The lowest tray of a hospital trolley hangs between a front and a rear pair of posts. Each end needs a support. Datum: the mounting face toward the posts at y 0, y toward the tray's middle, z from the underside of the tray's floor.

- Two M5 threads in the posts, at x ±72, z 23.9.
- The tray's flat floor rests at z 0 and is held down by M4 screws at x ±72, y 40, driven from above.
- At z 38 the tray's outer wall is about 11 mm from the mounting face.
- A battery is lifted out below; keep the space beyond y 80 free.
- The tray carries 5 kg, up to 100 mm off centre, so one support may bear 41 N.
- Disinfectant and spilled liquids.
- Needed: 20 a year.

An angle folded from sheet meets both faces with one bend. I laser-cut it from 2 mm aluminium 5052-H32, fold it and powder coat it against disinfectant.

The upright flange is 40 mm high and rises behind the tray's wall, where there is room, so nothing hangs into the battery's way. The ledge reaches 50 mm, which leaves 10 mm beyond the tray's screws and stays well short of the battery's space. At 170 mm wide it spans both posts, with 13 mm beyond each screw.

With 41 N at the tray's screws the fold sees 41 × 0.040 = 1.6 N m. Its section modulus is 170 × 2²/6 = 113 mm³, so the stress is about 15 MPa.

The tray's screws come from above and a hand cannot easily hold nuts below. The ledge therefore has 5.4 mm holes for self-clinching M4 nuts. The flange has plain 5.5 mm holes. Free corners are rounded to 4 mm.

The model, in FreeCAD:

```python
"""Tray support. An angle on the posts, with the tray's nuts in its ledge.

z = 0 is the ledge's underside, 2.1 mm below the tray's floor: 2 mm of sheet and 0.1 mm of powder.
"""

import math

import FreeCAD as App
import Part
from FreeCAD import Vector

THIN = 2  # the sheet's thickness
CLEAR = {2.5: 2.9, 3: 3.4, 4: 4.5, 5: 5.5, 6: 6.6, 8: 9}  # clearance holes
CLINCH = {4: (5.4, 7.9, 2), 5: (6.4, 8.7, 2), 6: (8.7, 11, 4)}  # self-clinching nuts: shank, body, height
RIVET_NUT = {5: (7, 10, 1, 12, 5.5), 8: (11, 16, 1.5, 19, 8)}  # blind rivet nuts: body, head, its height, length, thread
POST_X = 72
POST_Y = 233
POST_D = 20
TRAY_SCREW_Y = 182
SUPPORT_W, SUPPORT_H, SUPPORT_L, SUPPORT_HOLE = 170, 40, 50, 26  # angles under the lowest tray, which leave the battery free


def folded(x, height, length, t):
    """Section of sheet folded to an angle in the plane at x, with an inner radius of one thickness."""
    c = 2 * t  # the bend's centre, in y and z
    outer = c - 2 * t * math.sqrt(0.5)
    inner = c - t * math.sqrt(0.5)
    edges = [
        Part.LineSegment(Vector(x, 0, height), Vector(x, 0, c)),
        Part.Arc(Vector(x, 0, c), Vector(x, outer, outer), Vector(x, c, 0)),
        Part.LineSegment(Vector(x, c, 0), Vector(x, length, 0)),
        Part.LineSegment(Vector(x, length, 0), Vector(x, length, t)),
        Part.LineSegment(Vector(x, length, t), Vector(x, c, t)),
        Part.Arc(Vector(x, c, t), Vector(x, inner, inner), Vector(x, t, c)),
        Part.LineSegment(Vector(x, t, c), Vector(x, t, height)),
        Part.LineSegment(Vector(x, t, height), Vector(x, 0, height)),
    ]
    return Part.Face(Part.Wire([e.toShape() for e in edges]))


SUPPORT_Y = POST_Y - POST_D / 2 - RIVET_NUT[5][2]
SUPPORT_NUTS = [(x, SUPPORT_Y - TRAY_SCREW_Y) for x in (-POST_X, POST_X)]

angle = folded(-SUPPORT_W / 2, SUPPORT_H, SUPPORT_L, THIN)
support = angle.extrude(Vector(SUPPORT_W, 0, 0))

# the free corners' edges are the only ones as long as the sheet is thick
corners = [e for e in support.Edges if abs(e.Length - THIN) < 1e-6]
support = support.makeFillet(4, corners)

holes = [
    Part.makeCylinder(CLEAR[5] / 2, THIN + 2, Vector(x, -1, SUPPORT_HOLE), Vector(0, 1, 0))
    for x in (-POST_X, POST_X)
]
holes += [Part.makeCylinder(CLINCH[4][0] / 2, THIN + 2, Vector(x, y, -1)) for x, y in SUPPORT_NUTS]
support = support.cut(holes)

result = support
Part.show(result)
```
